- Inner side of a cradle that holds a water cannon's head. An outer plate stands 84 mm away; two lifting links end between them.
- Datum: the lower link's pin, x to the rear, z up.
- Link pins: 40 mm, at (0, 0) and (60, 260).
- Head bearing housing: 120 outside, passing through at (185, 685).
- Cross beam: 100 × 100 section, butting on the inner face at (−85, 0).
- Tilt cylinder: on a stud at (−180, 0) whose boss has a 30 mm spigot. It pushes or pulls with up to 13.8 kN, 43.5 mm inside the inner face.
- Oil hoses: through a grommet for an 86 hole at (28, 132).
- Jet and fan push back with 1.8 kN per side at the housing.
- A hoist must be able to hook on near the housing.
- Made 80 times a year.

All these interfaces lie in one plane, so the cheek is a single plate: 12 mm S355, laser-cut. It is welded to the beam and to a web that joins it to the outer plate.

The outline leans back from the pins to the housing and leaves at least 25 mm of metal round the 120.4 hole. In its own plane the load is light. Jet and fan give 1.8 kN × 0.425 m above the upper pin, 0.77 kN m. The tilt cylinder's other end works on the head, so the housing gets its 13.8 kN back, on a line that passes up to 97 mm from that pin: another 1.34 kN m. Together 2.1 kN m make some 20 MPa in the plate, which is 235 mm wide there.

The tilt cylinder is the harder load. A toe reaches forward to x = −215 and carries its boss 45 mm from the beam's edge, so the beam takes the twist of the offset push. The 30 mm spigot presses on the plate with only 38 MPa, but the toe must carry the twist from boss to beam: 13.8 kN × 49.5 mm to the plate's middle is 0.68 kN m. If only the 100 mm in front of the beam carried it, that would be 3 × 683 000 / (100 × 12²) = 142 MPa in shear, against the 205 at which S355 yields.

The pin seats are bored in line after welding, to 40.25 with lead-ins. A 30 mm hole above and behind the housing takes the hoist's hook while the head's shroud is off. With the shroud on, only 14 mm is free inside the plate, too little for a hook's tip. Then a 28 mm bar, secured against sliding out, goes through this hole and the same hole in the outer plate, and the hook takes the bar between them.

The model, in FreeCAD:

```python
"""Inner cheek."""

from math import pi
import FreeCAD as App
import Part
from FreeCAD import Vector

WELD_GAP = 0.4
EDGE_BREAK, BREAK_FROM = 0.3, 45  # on cut edges that a hand meets; round holes under this diameter only lose their burr
HOSE_WAY = 86
PLATE_T = 12
PIN_HOLE = 40.25
PIN_LEAD = 1  # chamfer at both mouths of a pin's seat
PIN_STEP = (60, 260)
TRUNNION = (185, 685)
LIFTING_EYE = (228, 833)
PITCH_FOOT = (-180, 0)
CHEEK_LINE = [(-155, -50), (70, -50), (143, 245), (232, 486), (300, 750), (240, 895), (180, 850), (90, 690), (-33, 374), (-133, 162)]
CHEEK_TOE = [(-155, -50), (-133, 162), (-215, 40), (-215, -50)]
CHEEK_PORT = (28, 132)
SWIVEL_D = 120
STUD_SPIGOT = 30

Y = Vector(0, 1, 0)


def hole(point, d):
    """A round cutter through the plate."""
    x, z = point
    return Part.makeCylinder(d / 2, PLATE_T, Vector(x, -PLATE_T / 2, z), Y)


def outline(points, r):
    """A plate in the shape of a polygon with rounded corners."""
    corners = [Vector(x, -PLATE_T / 2, z) for x, z in points]
    face = Part.Face(Part.makePolygon(corners + corners[:1]))
    plate = face.extrude(Y * PLATE_T)
    return plate.makeFillet(r, [e for e in plate.Edges if e.BoundBox.YLength > PLATE_T / 2])


def pin_seats(points):
    """Cutters for seats bored in line after welding, with a lead-in on both faces."""
    r = PIN_HOLE / 2
    cutters = []
    for x, z in points:
        cutters += [
            hole((x, z), PIN_HOLE),
            Part.makeCone(r + PIN_LEAD, r, PIN_LEAD, Vector(x, -PLATE_T / 2, z), Y),
            Part.makeCone(r, r + PIN_LEAD, PIN_LEAD, Vector(x, PLATE_T / 2 - PIN_LEAD, z), Y),
        ]
    return cutters


def break_edges(sheet, size, holes_from=BREAK_FROM):
    """Chamfers outline and holes on both sides of the sheet."""
    rims = []
    for edge in sheet.Edges:
        on_side = edge.BoundBox.YLength < 0.01 and abs(abs(edge.CenterOfMass.y) - PLATE_T / 2) < 0.01
        small_hole = len(edge.Vertexes) == 1 and edge.Length < pi * holes_from
        if on_side and not small_hole:
            rims.append(edge)
    return sheet.makeChamfer(size, rims)


cheek = outline(CHEEK_LINE, 30)
toe = outline([(-60, CHEEK_TOE[0][1]), *CHEEK_TOE[1:]], 15)
cheek = cheek.fuse(toe).removeSplitter()

for point, d in [
    (TRUNNION, SWIVEL_D + WELD_GAP),
    (LIFTING_EYE, 30),
    (PITCH_FOOT, STUD_SPIGOT + WELD_GAP),
    (CHEEK_PORT, HOSE_WAY),
]:
    cheek = cheek.cut(hole(point, d))
for cutter in pin_seats([(0, 0), PIN_STEP]):
    cheek = cheek.cut(cutter)
cheek = break_edges(cheek.removeSplitter(), EDGE_BREAK)

result = cheek
Part.show(result)
```
